- Guides the lower edge of a hot wire mesh. One piece stands in front of the mesh and one behind it.
- Mesh: 184 wide, 2 thick, 835 long, fixed only at its top. Cold, its lower edge is 12 above the burner box's floor.
- At 600 °C it grows about 9 downward and must stay free to slide.
- The rear piece is fixed to the floor. The front one is fixed to a removable clip, 20 wide, and its lower edge is 1 above the floor.
- No load except a cleaning brush.
- Fat and flame nearby.
- Two meshes in each machine, so 600 a year.

The same piece serves front and rear, so one drawing covers all 600. It is a plain strip of 1 mm 304, laser-cut, with no bend or hole. It is welded to the floor or to the clip.

Height is what matters. The cold mesh ends 12 above the floor, so a 26 mm strip standing on the floor overlaps it by 14. Hot, the mesh comes down 9, still 3 clear of the floor, and the overlap grows to 23. The front strip sits 1 higher and overlaps by one more.

The length is 168, 8 short of the mesh at each end. That still guides nearly its whole width. The corners have a 1 mm radius so that they do not catch a cleaning cloth.

The model, in CadQuery:

```python
"""Screen foot."""

import cadquery as cq

THIN = 1


MESH_W = 184


# the mesh's lower edge slides between two of these
result = (
    cq.Workplane("XZ")
    .center(0, 13)
    .rect(MESH_W - 16, 26)
    .extrude(THIN)
    .edges("|Y")
    .fillet(1)
)
```
